Drips must stay out of the wiring room under a small connector box that stands on a round motor body, 132 mm across and up to 130 °C hot. From the box's centre, its outer walls lie 15.7 mm out and its inner ones 13.4 mm, two round bosses of 10.8 mm stand 17.5 mm to the left and right with 5.4 mm metal feet that pass through to the body, and a cross wall covers 4.0 to 6.4 mm to the rear; screwed down, the box leaves a gap of 1.2 mm. The body has an open seam all round, 7 mm to the rear of the centre, and a wiring flat 23 mm wide from 12.5 mm ahead to 3 mm behind it. Yearly need: 3,000.

Silicone bears the heat and bends easily, so I cut the gasket flat on a steel-rule die and let it take the body's curve. At 1.5 mm thick it is squeezed by 20% in the 1.2 mm gap.

The window decides whether it seals. It is 25.2 mm wide and runs from 12.6 mm ahead of the centre to 3.5 mm behind, so the wiring flat lies inside it, except for the tips of two front corners. The flat is only 0.1 mm deep there and ends 0.9 mm inside the box's front wall, so the wall presses the sheet on the round body alone. From there rearward the sheet is solid. The cross wall presses it down ahead of the seam, so water in the seam stays outside the wiring room.

The outline is 31 mm square, just inside the box's walls, with 10 mm round ears under the bosses. Their 6.4 mm holes leave 0.5 mm round the feet.

The part in FreeCAD (millimetres):

```python
"""Box gasket. Cut flat and laid on the body's curve, so its edges stand square to the body. Its window lies wholly ahead of the body's seam.

The origin lies on the body's crown under the box's centre, with Y to the rear and Z up."""

import math

import FreeCAD as App
import Part
from FreeCAD import Vector

FRAME = 132  # body diameter
AXIS = FRAME / 2  # body radius
BOX_W = 31.6
BOX_R = 2.5
BOSS_X = 17.5
BOSS_D = 10.8
BOX_FOOT = -5  # height of the outline's sketch, below the gasket's lowest edge
GASKET_W, GASKET_EAR = BOX_W - 0.6, BOSS_D - 0.8
GASKET_T = 1.5
GASKET_WINDOW = 25.2
GASKET_HOLE = 6.4
DAM_Y = 5.2
DAM_T = 2.4
WINDOW_FROM, WINDOW_TO = -GASKET_WINDOW / 2, DAM_Y - DAM_T / 2 - 0.5
ARC_STEPS = 32


def square_to_body(centres, radius):
    """Solid whose sides run square to the body, through an outline of equal arcs about the centres, counterclockwise, joined by lines."""
    count = len(centres)
    turn = 2 * math.pi / count
    wires = []
    for z in (BOX_FOOT, -BOX_FOOT):
        arcs = []
        for i, (cx, cy) in enumerate(centres):
            points = []
            for step in range(ARC_STEPS + 1):
                angle = math.pi / 2 + turn * (i - 1 + step / ARC_STEPS)
                x = cx + radius * math.cos(angle)
                y = cy + radius * math.sin(angle)
                # follow the body's radius through the outline to this height
                points.append(Vector(x * (AXIS + z) / math.sqrt(AXIS**2 - x**2), y, z))
            arc = Part.BSplineCurve()
            arc.interpolate(Points=points, Parameters=[step / ARC_STEPS for step in range(ARC_STEPS + 1)])
            arcs.append(arc)
        edges = []
        for i, arc in enumerate(arcs):
            edges.append(arc.toShape())
            if count > 1:
                edges.append(Part.LineSegment(arc.EndPoint, arcs[(i + 1) % count].StartPoint).toShape())
        wires.append(Part.Wire(edges))
    loft = Part.makeLoft(wires, True, True)
    # the flat sides become true planes
    shell = Part.makeCompound([Part.Face(f.OuterWire) if f.findPlane() else f for f in loft.Faces])
    shell.sewShape()
    return Part.makeSolid(shell)


def rounded_rectangle(x, y_from, y_to, radius):
    """The same for a rounded rectangle from -x to x."""
    x, y_from, y_to = x - radius, y_from + radius, y_to - radius
    return square_to_body([(x, y_to), (-x, y_to), (-x, y_from), (x, y_from)], radius)


outline = rounded_rectangle(GASKET_W / 2, -GASKET_W / 2, GASKET_W / 2, BOX_R)
outline = outline.fuse(square_to_body([(BOSS_X, 0), (-BOSS_X, 0)], GASKET_EAR / 2))
outline = outline.cut(rounded_rectangle(GASKET_WINDOW / 2, WINDOW_FROM, WINDOW_TO, BOX_R))
for x in (-BOSS_X, BOSS_X):
    outline = outline.cut(square_to_body([(x, 0)], GASKET_HOLE / 2))

start, along = Vector(0, -BOX_W, -AXIS), Vector(0, 1, 0)
body = Part.makeCylinder(AXIS, 2 * BOX_W, start, along)
layer = Part.makeCylinder(AXIS + GASKET_T, 2 * BOX_W, start, along).cut(body)
gasket = outline.common(layer).removeSplitter()

result = gasket
Part.show(result)
```
